This is the lower frame of a small indoor robot car. It joins the drives, front caster, battery and deck. Datum: floor level under the deck's centre, x rearward, z up.

- Deck: underside at z = 72.5, four M3 screws from above at x = -14.9 and 35.9, y = ±44.8; no spanner reaches beneath. Front edge at x = -85; share wall hits with it.
- Two gearmotors, outer faces at y = ±52, axles at x = 10.5, z = 32.5. Each has a 7.8 mm boss on the axle, a 4.1 mm peg 11.5 behind it, and two M3 bolts 20 behind, 17.5 apart in height.
- An 11 mm wide motor clip slides on from the rear to x = 38.8, springing out past y = ±52.
- Wheels: inner faces at y = ±56.5, from x = -22 to 43; their 8.4 mm hubs reach in to y = ±54.5.
- Caster: flange top at z = 17.2, 28.8 mm collar at x = -66, M3 screws at y = ±19.
- Battery 98 mm long across the car and 29 mm wide fore and aft, its middle at x = -21, held by a 10 mm strap at y = 13.
- Loaded car 900 g; drive torque 0.19 N m a side. 3,000 a year.

The deck, drives and caster need faces in two directions, so I fold one blank into a floor, two walls and two inward flanges. It is laser cut from 1.52 mm 5052, which bends at an inside radius equal to its thickness, and anodised.

The 14 mm flanges take clinch nuts, because the deck screws can't be held from below. The walls stand 107 mm apart over their outsides, which leaves 3 mm to each wheel's rim and 1 mm to its hub. Their 8 and 4.4 mm holes locate the gearmotor's boss and peg. A notch 4 mm deep and 12 high in each rear edge lets the motor clip pass.

The floor steps in 1.5 mm past the bends' ends, so that they don't tear. Its nose reaches x = -85, flush with the deck, and its wings stop 5.5 mm ahead of the tyres. Two 13 x 3 mm slots take the battery strap. The nose also has four arc slots and two spare clinch-nut holes.

Flanges are bent first, then the walls. The lower motor-bolt holes lie close to a bend and are drilled last.

The part in build123d (millimetres):

```python
"""Lower chassis. Floor, two walls and their flanges from one blank; z = 0 is its underside."""

import math
from build123d import *

SHEET = 1.52  # 0.060 in 5052 sheet
BEND_R = SHEET
M3_CLEAR = 3.4
CLINCH_HOLE = 4.2
AXLE_X = 10.5
AXLE_Z = 32.5
CASTER_X = -66
DECK_D, DECK_TOP = 170, 74
DECK_Z = DECK_TOP - SHEET
DECK_SCREWS = [(AXLE_X + dx, y) for dx in (-25.4, 25.4) for y in (-44.8, 44.8)]
PLATE_Z = 17.2
NOSE_X, NOSE_R = -12, 73
WING_X, WING_CORNER = -27.5, 3  # the nose's rear edge, ahead of the tyres
WALL_X0, WALL_L, WALL_Y, FLANGE_W = -24, 66, 53.5, 14
WALL_X1 = WALL_X0 + WALL_L
FLOOR_Y = WALL_Y - SHEET - BEND_R  # where the bends begin
RELIEF_Y = FLOOR_Y - 1.5
TAIL_R = 75
NOSE_SLOT_R, NOSE_SLOT_W, NOSE_SLOT_ARC, NOSE_SLOT_ANGLES = 67.5, 3.5, 23, (31.5, 60)
CASTER_HOLE, CASTER_PITCH = 31, 38
NOSE_NUTS = [(-53, -29.5), (-53, 29.5)]
PILOT_HOLE, PEG_HOLE = 8, 4.4  # for the gearbox's bearing boss and peg
STRAP_NOTCH = (4, 12)  # in each wall's rear edge, so that the motor's strap goes on and off
CASE_BOLTS = [(20, -8.75), (20, 8.75)]
PIN_X = 11.5
BATTERY_W = 29
BATTERY_X = -21
PACK_STRAP_Y = 13
PACK_STRAP_SLOT = (13, 3)  # in the floor, ahead of the pack and behind it
UP = (Align.CENTER, Align.CENTER, Align.MIN)


def floor_outline():
    """The lower plate between its bends."""
    with BuildSketch() as flat:
        with Locations((NOSE_X, 0)):
            Circle(NOSE_R)
        with Locations((WING_X, 0)):
            Rectangle(DECK_D, DECK_D, align=(Align.MIN, Align.CENTER), mode=Mode.SUBTRACT)
        fillet(flat.vertices().group_by(Axis.X)[-1], WING_CORNER)
        with Locations((WING_X, 0)):
            Rectangle(DECK_D, 2 * RELIEF_Y, align=(Align.MIN, Align.CENTER))
        with Locations((WALL_X0, 0)):
            Rectangle(WALL_L, 2 * FLOOR_Y, align=(Align.MIN, Align.CENTER))
        with BuildSketch(mode=Mode.INTERSECT):
            Circle(TAIL_R)
            with Locations((WALL_X1, 0)):
                Rectangle(DECK_D, DECK_D, align=(Align.MAX, Align.CENTER))
        fillet([v for v in flat.vertices() if v.X > WALL_X1 + 1 and abs(v.Y) > 1], 6)
        fillet([v for v in flat.vertices() if math.isclose(abs(v.Y), RELIEF_Y) and v.X < WALL_X1 + 1], 1)
        for angle in NOSE_SLOT_ANGLES:
            for side in (-1, 1):
                with BuildLine(mode=Mode.PRIVATE):
                    arc = CenterArc((NOSE_X, 0), NOSE_SLOT_R, 180 + side * angle - NOSE_SLOT_ARC / 2, NOSE_SLOT_ARC)
                SlotArc(arc, NOSE_SLOT_W, mode=Mode.SUBTRACT)
        with Locations((CASTER_X, 0)):
            Circle(CASTER_HOLE / 2, mode=Mode.SUBTRACT)
            with Locations((0, -CASTER_PITCH / 2), (0, CASTER_PITCH / 2)):
                Circle(M3_CLEAR / 2, mode=Mode.SUBTRACT)
        with Locations(*NOSE_NUTS):
            Circle(CLINCH_HOLE / 2, mode=Mode.SUBTRACT)
        with Locations((BATTERY_X, PACK_STRAP_Y)):
            with GridLocations(BATTERY_W + PACK_STRAP_SLOT[1], 0, 2, 1):
                SlotOverall(*PACK_STRAP_SLOT, rotation=90, mode=Mode.SUBTRACT)
    return flat.sketch


height, axle = DECK_Z - PLATE_Z, AXLE_Z - PLATE_Z
with BuildPart() as chassis:
    with BuildSketch(Plane.YZ.offset(WALL_X0)):
        with Locations((0, height / 2)):
            RectangleRounded(2 * WALL_Y, height, BEND_R + SHEET)
            RectangleRounded(2 * (WALL_Y - SHEET), height - 2 * SHEET, BEND_R, mode=Mode.SUBTRACT)
        with Locations((0, height)):
            Rectangle(2 * (WALL_Y - FLANGE_W), height, mode=Mode.SUBTRACT)
    extrude(amount=WALL_L)
    with Locations(*[(x, y, height) for x, y in DECK_SCREWS]):
        Hole(CLINCH_HOLE / 2, SHEET)
    with BuildSketch(Plane.XZ):
        with Locations((AXLE_X, axle)):
            Circle(PILOT_HOLE / 2)
            with Locations((PIN_X, 0)):
                Circle(PEG_HOLE / 2)
            with Locations(*CASE_BOLTS):
                Circle(M3_CLEAR / 2)
        with Locations((WALL_X1, axle)):
            RectangleRounded(2 * STRAP_NOTCH[0], STRAP_NOTCH[1], 0.8)
    extrude(amount=WALL_Y, both=True, mode=Mode.SUBTRACT)
    Box(2 * DECK_D, 2 * FLOOR_Y, SHEET, align=UP, mode=Mode.SUBTRACT)
    extrude(floor_outline(), SHEET, dir=(0, 0, 1))

result = chassis.part
```
